A swinging lever in a pallet stopper needs its pivot.

- Datum: the middle of the lever, along the pivot's axis.
- The lever is 24 mm wide and turns 22° on two dry-running bushes, 12.03 mm inside once pressed in.
- Two steel cheeks hold the pivot in 12 mm holes, from 12.25 to 25 mm on each side. On the left the hole then opens into a 20 mm recess, 5 mm deep; on the right the cheek ends.
- Load: 5.25 kN at each stop. When a pallet strikes off centre, most of it may pass into one cheek.
- It must come out sideways with hand tools, because the lever is removed for service.
- There is room for 45 mm on either side of the datum.
- Surroundings: dry dust, no oil.
- Quantity: 1,500 a year.

The lever nearly fills the gap between the cheeks, which shortens the bending arm but does not remove it. Shear is modest: even with all the load on one side it is 5,250 / 112 = 47 MPa. Bending governs. With the load spread evenly along lever and cheeks, each half of it, 2,625 N, has an arm of 12.75 / 2 + 0.25 + 24 / 4 = 12.6 mm, which gives 33,100 N mm / 168 mm³ = 197 MPa. With the whole load on one bush it is about 220 MPa. C45 bar of this size yields at 340 MPa or more even before hardening, so 12 mm is enough. Wear decides the surface: dry bushes need a hard, smooth shaft, so the pin is hardened, ground without centres to 11.96 mm and plated.

It slides freely in both cheeks and is kept by two standard shaft rings. Their grooves start 25.1 mm from the middle and are 1.1 mm wide for a 1 mm ring, so the pin can shift 0.2 mm either way. The left ring lies inside the recess. Take one ring off and the pin pushes out.

The main length is 60 mm, so over 3 mm of full diameter remains beyond each groove to back the ring. The left end carries an 8 mm stub, 8 mm long, with two small grooves. Chamfered ends help it through the bushes.

The part in CadQuery (millimetres):

```python
"""Lever pin."""

import cadquery as cq

RUN_FIT = 0.04  # off a shaft that runs or slides
END_PLAY = 0.1
EDGE = 0.5
HOLDER_RIGHT = 25
PIVOT_D, PIVOT_L, PIVOT_GROOVE_D = 12, 60, 11.5  # DIN 471 for 12
STUB_D, STUB_L, STUB_GROOVE_D, STUB_GROOVE_W, STUB_GROOVES = 8, 8, 7.4, 1, (1.5, 4.5)
RING_GROOVE_W = 1.1
PIVOT_RING_X = HOLDER_RIGHT + END_PLAY


def band(inner_d, outer_d, z, width):
    """A ring about z that starts at z."""
    return cq.Workplane("XY", origin=(0, 0, z)).circle(outer_d / 2).circle(inner_d / 2).extrude(width)


d, end = PIVOT_D - RUN_FIT, -PIVOT_L / 2 - STUB_L
stub = cq.Workplane("XY").circle(STUB_D / 2).extrude(end).faces("<Z").edges().chamfer(EDGE)
pin = cq.Workplane("XY").cylinder(PIVOT_L, d / 2).faces("|Z").edges().chamfer(EDGE).union(stub)
for z in (PIVOT_RING_X, -PIVOT_RING_X - RING_GROOVE_W):
    pin = pin.cut(band(PIVOT_GROOVE_D, PIVOT_D, z, RING_GROOVE_W))
for z in STUB_GROOVES:
    pin = pin.cut(band(STUB_GROOVE_D, PIVOT_D, end + z, STUB_GROOVE_W))

result = pin
```
